I need the blade that holds back queueing bottles on a filling conveyor, 300 a year. An air cylinder pushes it across the chain with up to 375 N.

It is screwed to the cylinder's front plate, 24 mm wide and 61 high, whose middle is zero. M4 threads lie 4 mm to the left and right, at heights 0 and −16. The chain's centre line is 96 mm ahead with the gate out and 136 with it in. Round bottles from 62 to 85 mm across run along that line; the shortest end 51 mm above zero. Drawn in, the blade must clear them all. A guide rail crosses below it, its top at −3 mm.

Keep the blade to the right, towards a second gate one bottle further on. The queue leans on it with 35 N (12 kg, friction 0.3). It is unguarded and wiped wet.

The blade must reach over a rail to a bottle and be drawn back clear of it. At 86 mm it ends 7.5 mm short of an 85 mm bottle when in. When out, it reaches 21 mm past the near side of a 62 mm one.

I fold it from one piece of 304 sheet: a foot on the cylinder's plate and a blade along the foot's right edge. The blade is 30 mm high, from 3 to 33 mm above zero. That leaves 6 mm over the rail and stays below the top of the shortest bottle. 

I use the left pair of threads, 10 mm from the start of the fold, over which the load pries; the right pair would have only 2.

At 3 mm thick the fold sees 35 · 83 / 45 = 65 MPa, and the tip gives about 0.5 mm. 2 mm sheet would give 1.7. The tip's corners are rounded to 3 mm, since hands come near it. That alone would leave the sheet's other edges sharp to a wiping hand, so I break them by 0.5 mm. Only the holes keep theirs, under the screws' heads.

Blunt edges don't make the push safe. Drawn in, the tip stands 136 − 86 − 31 = 19 mm from a 62 mm bottle, room for a finger, and then closes on it with up to 375 N. No length of blade cures that: one that just cleared the 85 mm bottle would still stand (85 − 62) / 2 = 11.5 mm from the 62 mm one. I therefore ask the designer of the gate's air supply for a regulator with a return valve, between valve and cylinder, in the tube that pushes the gate out. Set to 1.2 bar instead of 6, it leaves 375 · 1.2 / 6 = 75 N. That still holds the gate out: a 62 mm bottle touches the tip 10 mm short of its middle and wedges it back with 35 · 10 / 29 = 12 N. Until the regulator is fitted, the gate must not run unguarded.

The part in FreeCAD (millimetres):

```python
"""Entry gate finger."""

import math

import FreeCAD as App
import Part
from FreeCAD import Vector

GATE_H = 62
FINGER_HOLES = (-16, 0)
FINGER_HOLE_X = 4
FINGER_L, FINGER_H, FINGER_T, FINGER_TOP = 86, 30, 3, 33
REAR = Vector(0, 1, 0)

side = 1

# Section of the folded sheet; the bend's inner radius equals the thickness
bend_r = 2 * FINGER_T
bottom = -25


def at(x, y):
    return Vector(side * x, y, bottom)


def bend(radius):
    """Middle of the bend's arc of that radius."""
    d = radius * math.sqrt(0.5)
    return at(12 - bend_r + d, bend_r - d)


section = Part.Wire([
    Part.LineSegment(at(-12, 0), at(12 - bend_r, 0)).toShape(),
    Part.Arc(at(12 - bend_r, 0), bend(bend_r), at(12, bend_r)).toShape(),
    Part.LineSegment(at(12, bend_r), at(12, FINGER_L)).toShape(),
    Part.LineSegment(at(12, FINGER_L), at(12 - FINGER_T, FINGER_L)).toShape(),
    Part.LineSegment(at(12 - FINGER_T, FINGER_L), at(12 - FINGER_T, bend_r)).toShape(),
    Part.Arc(at(12 - FINGER_T, bend_r), bend(bend_r - FINGER_T), at(12 - bend_r, FINGER_T)).toShape(),
    Part.LineSegment(at(12 - bend_r, FINGER_T), at(-12, FINGER_T)).toShape(),
    Part.LineSegment(at(-12, FINGER_T), at(-12, 0)).toShape(),
])
finger = Part.Face(section).extrude(Vector(0, 0, FINGER_TOP - bottom))

# Only the mounting tab goes on below the finger
cut_w = 4 * FINGER_T + 2
finger = finger.cut(Part.makeBox(
    cut_w, FINGER_L, GATE_H,
    Vector(side * 12 - cut_w / 2, 0, FINGER_TOP - FINGER_H - GATE_H)))

# Round the finger's tip
tip = [e for e in finger.Edges
       if e.BoundBox.YMin > FINGER_L - 0.01 and e.BoundBox.XLength > FINGER_T / 2]
finger = finger.makeFillet(3, tip)

# Break the other sharp edges. Of those across the sheet, only the foot's outer
# corners are sharp; the bend's smooth ends are as long as the blade is high
corners = [e for e in finger.Edges
           if abs(e.Length - FINGER_T) < 0.01 and e.BoundBox.YMax < FINGER_T + 0.01
           and abs(e.BoundBox.ZMin - (FINGER_TOP - FINGER_H)) > 0.01]
rims = [e for e in finger.Edges
        if min(abs(e.Length - FINGER_T), abs(e.Length - FINGER_H)) > 0.01]
finger = finger.makeChamfer(0.5, rims + corners)

for z in FINGER_HOLES:
    finger = finger.cut(Part.makeCylinder(
        4.5 / 2, FINGER_T, Vector(-side * FINGER_HOLE_X, 0, z), REAR))

result = finger
Part.show(result)
```
